Knocks fall on the curved upper edge at each end of a trunk lid, and this piece guards that edge. The edge is plywood, and follows an arc of 2,677 mm radius. Canvas 0.5 mm thick covers both faces, but stops about 3 mm short of the edge on top and, cut level, up to 12.5 mm below it on the end, where this piece must cover the cut. Measured from the middle, slats cross the top and end flush with the lid's end face, covering 50 to 106 mm and everything beyond 198 mm on both sides. Upright corner bindings leave 471 mm free across the end face. In each of the three gaps between slats an ornamental clamp, about 51 mm wide, will later be nailed over the edge, with its nails 24 mm from the edge on both faces; they must miss this piece. It lives outdoors in rain at times. Two go on each of 200 trunks, so 400 a year.

A flange folded along the whole arc would have to stretch or shrink, which needs a press tool, and under the slats it would guard nothing anyway. So the piece is a flat arched strip with three separate tabs, one for each gap.

It is 0.4 mm steel sheet, laser cut, folded on the brake and painted against rain. The strip is 468 mm long and 19 mm high, so that it laps the canvas on the end by 6 mm even in the middle. The tabs are 82 mm wide, which leaves about 5 mm to the slats at the outer gaps, and reach 18 mm over the top, short of the clamp nails. Over that width the arc rises only 41²/(2 x 2,677) = 0.3 mm, so a straight fold fits. Slits 1.5 mm wide beside each tab free the bend. Two 1.5 mm tack holes below each tab fix the strip.

The tabs do not cover the whole of each gap. Beside them, for about 5 mm on each side in the outer gaps and 9 mm in the middle one, the canvas's cut on top and the 3 mm of bare plywood next to it stay open to the rain. Both must be varnished along the edge before this piece is tacked on.

CAD program (CadQuery, mm):

```python
"""Arch binding. An arched strip, with a tab folded over the top in each gap between the slats.

x runs across from the middle, y up from the lid's lower rim, 114 mm below the top of the strip, and z outward from the canvas on the end face.
"""

from math import degrees
import cadquery as cq

DEPTH = 504
RIM = 464
TOP = 570
ARCH = 12
OVERHANG = 1.2  # the lid is so much larger than the body all round
CANVAS = 0.5
FELT_T = 5
FELT_PRESS = 1
LID_RIM = RIM + CANVAS + FELT_T - FELT_PRESS
ARCH_R = ((DEPTH / 2 + OVERHANG) ** 2 + ARCH**2) / (2 * ARCH)
ARCH_Z = TOP + ARCH - ARCH_R
IRON, IRON_R = 0.4, 1
BINDING = 18
BINDING_TAB = 82
SEAM = 0.5  # taken off each end of the strip, and added to its height
END_BINDING_L = DEPTH + 2 * (CANVAS - BINDING - SEAM)
GAP_Y = (-152, 0, 152)
TACK_HOLE = 1.5
TAB_TACKS = [(-35, 14), (35, 14)]

TABS = [
    cq.Location((0, ARCH_Z - LID_RIM, 0), (0, 0, 1), -degrees(y / ARCH_R)) * cq.Location((0, ARCH_R + CANVAS, 0))
    for y in GAP_Y
]

# The arched strip
iron = (
    cq.Workplane("XY", origin=(0, ARCH_Z - LID_RIM, 0))
    .circle(ARCH_R + CANVAS)
    .circle(ARCH_R - BINDING - SEAM)
    .extrude(IRON)
    .intersect(
        cq.Workplane("XY", origin=(0, TOP - LID_RIM, 0))
        .rect(END_BINDING_L, 2 * (TOP - LID_RIM))
        .extrude(IRON)
    )
)

# A notch, a folded tab and its tack holes, with the top of the strip at the origin
notch = cq.Workplane("XY").rect(BINDING_TAB + 3, 6).extrude(IRON).edges("|Z").fillet(0.7)
tab = (
    cq.Workplane("YZ")
    .moveTo(-5, 0)
    .lineTo(-IRON_R, 0)
    .tangentArcPoint((0, -IRON_R), relative=False)
    .lineTo(0, -BINDING)
    .lineTo(IRON, -BINDING)
    .lineTo(IRON, -IRON_R)
    .tangentArcPoint((-IRON_R, IRON), relative=False)
    .lineTo(-5, IRON)
    .close()
    .extrude(BINDING_TAB / 2, both=True)
)
tacks = (
    cq.Workplane("XY")
    .pushPoints([(u, -v) for u, v in TAB_TACKS])
    .circle(TACK_HOLE / 2)
    .extrude(IRON)
)

for place in TABS:
    iron = (
        iron.cut(cq.Workplane(obj=notch.val().moved(place)))
        .union(cq.Workplane(obj=tab.val().moved(place)))
        .cut(cq.Workplane(obj=tacks.val().moved(place)))
    )

result = iron
```
